The hood over a robot's outer arm parts along its middle, and this is the side wall of one half. Heights count from the link below. The arm's outline has radii of 63 mm at the elbow and 51 at the nose, 275 mm apart, and the wall stands flush with it. The arm's rim is 77 high as far as 34 mm from the elbow, falls to 38 at 211, and has R 200 bends. The half's sheet roof, to be joined for good, has its underside at 204, then climbs at 80° from about 168 mm out to 446. A strip inside the nose has M3 threads 28° off the arm's line, at 125, 275 and 425. The nose passes a column with 5 mm to spare, so nothing but low screw heads may stand out. Dry hall, wiped down; 120 a year.

The wall is a single curved sheet with straight vertical lines, so it can be cut flat and rolled. I use 2 mm 5052, which rolls and welds well and adds little to the swinging mass.

It follows the arm's outline: a quarter turn of 63 mm radius at the elbow, a straight flank, and one of 51 at the nose. The lower edge copies the arm's falling rim 0.8 mm above it, so cutting tolerance and paint don't make it ride on the arm. The upper edge follows the roof's underside with a 0.15 mm gap for the weld.

At both ends the sheet stops 0.4 mm short of the middle, half of the seam between the two halves. Three 3.4 mm holes in the nose take the M3 screws into the strip, which keeps the tall tower from gaping.

CAD program (FreeCAD, mm):

```python
"""Far hood wall."""

import math
import FreeCAD as App
import Part
from FreeCAD import Vector

OUTER_L = 275
CLEAR = {3: 3.4, 4: 4.5, 5: 5.5, 6: 6.6, 8: 9, 10: 11, 12: 13.5}
SHEET_GAP = 0.8  # round laser-cut pieces; outlasts their 0.3 and the coats


def polar(r, angle):
    return r * math.cos(math.radians(angle)), r * math.sin(math.radians(angle))


WELD_GAP = 0.15
OUTER_R1 = 63
OUTER_R2 = 51
RIM_HIGH, RIM_LOW, RIM_KNEES, RIM_R = 77, 38, (34, 211), 200
HOOD_T, HOOD_BEND, HOOD_SEAM = 2, 2, SHEET_GAP
DECK_Z, TOWER_Z, TOWER_X, TOWER_ANGLE = 206, 448, 168, 80
STRIP_SCREW_ANGLE = 28
STRIP_SCREWS_Z = (125, 275, 425)


def flank(r1, r2, length):
    """Sine and cosine of the angle by which a link's flanks close in."""
    s = (r1 - r2) / length
    return s, math.sqrt(1 - s * s)


def link_outline(r1, r2, length):
    s, c = flank(r1, r2, length)
    a, b = Vector(r1 * s, r1 * c, 0), Vector(length + r2 * s, r2 * c, 0)
    a2, b2 = Vector(a.x, -a.y, 0), Vector(b.x, -b.y, 0)
    outline = [
        Part.LineSegment(a, b),
        Part.Arc(b, Vector(length + r2, 0, 0), b2),
        Part.LineSegment(b2, a2),
        Part.Arc(a2, Vector(-r1, 0, 0), a),
    ]
    return Part.Face(Part.Wire([e.toShape() for e in outline]))


def side_view(corners, y):
    """A closed outline in x and z; a third number rounds its corner."""
    points = [Vector(c[0], y, c[1]) for c in corners]
    bends = []
    for i, corner in enumerate(corners):
        p = points[i]
        if len(corner) < 3:
            bends.append((p,))
            continue
        r = corner[2]
        u = (points[i - 1] - p).normalize()
        v = (points(i + 1) if callable(points) else points[(i + 1) % len(points)]) - p
        v.normalize()
        half = u.getAngle(v) / 2
        reach = r / math.tan(half)
        middle = p + (u + v).normalize() * (r / math.sin(half) - r)
        bends.append((p + u * reach, middle, p + v * reach))
    edges = []
    for i, bend in enumerate(bends):
        if len(bend) == 3:
            edges.append(Part.Arc(*bend).toShape())
        edges.append(Part.LineSegment(bend[-1], bends[(i + 1) % len(bends)][0]).toShape())
    return Part.Face(Part.Wire(edges))


def rim_line(lift=0.0):
    return [(-2 * OUTER_R1, RIM_HIGH + lift), (RIM_KNEES[0], RIM_HIGH + lift, RIM_R), (RIM_KNEES[1], RIM_LOW + lift, RIM_R), (OUTER_L + 2 * OUTER_R2, RIM_LOW + lift)]


def roof_line(drop):
    """The roof's top face from rear to nose, or a line that far under it."""
    lean = drop * math.tan(math.radians(TOWER_ANGLE / 2))
    top_x = TOWER_X + (TOWER_Z - DECK_Z) / math.tan(math.radians(TOWER_ANGLE))
    return [(-2 * OUTER_R1, DECK_Z - drop), (TOWER_X + lean, DECK_Z - drop, HOOD_BEND + drop), (top_x + lean, TOWER_Z - drop, HOOD_BEND + HOOD_T - drop), (OUTER_L + 2 * OUTER_R2, TOWER_Z - drop)]


def wall_view(y):
    return side_view([*rim_line(HOOD_SEAM), *roof_line(HOOD_T + WELD_GAP)[::-1]], y)


def strip_screws(r):
    length = 4 * HOOD_T
    x, y = polar(r - length / 2, STRIP_SCREW_ANGLE)
    outward = Vector(*polar(1, STRIP_SCREW_ANGLE), 0)
    return [Part.makeCylinder(CLEAR[3] / 2, length, Vector(OUTER_L + x, y, z), outward) for z in STRIP_SCREWS_Z]


side = 1

wall = link_outline(OUTER_R1, OUTER_R2, OUTER_L).extrude(Vector(0, 0, TOWER_Z))
wall = wall.cut(link_outline(OUTER_R1 - HOOD_T, OUTER_R2 - HOOD_T, OUTER_L).extrude(Vector(0, 0, TOWER_Z)))
wall = wall.common(wall_view(side * HOOD_SEAM / 2).extrude(Vector(0, side * 2 * OUTER_R1, 0)))
wall = wall.cut(strip_screws(OUTER_R2))

result = wall.removeSplitter()
Part.show(result)
```
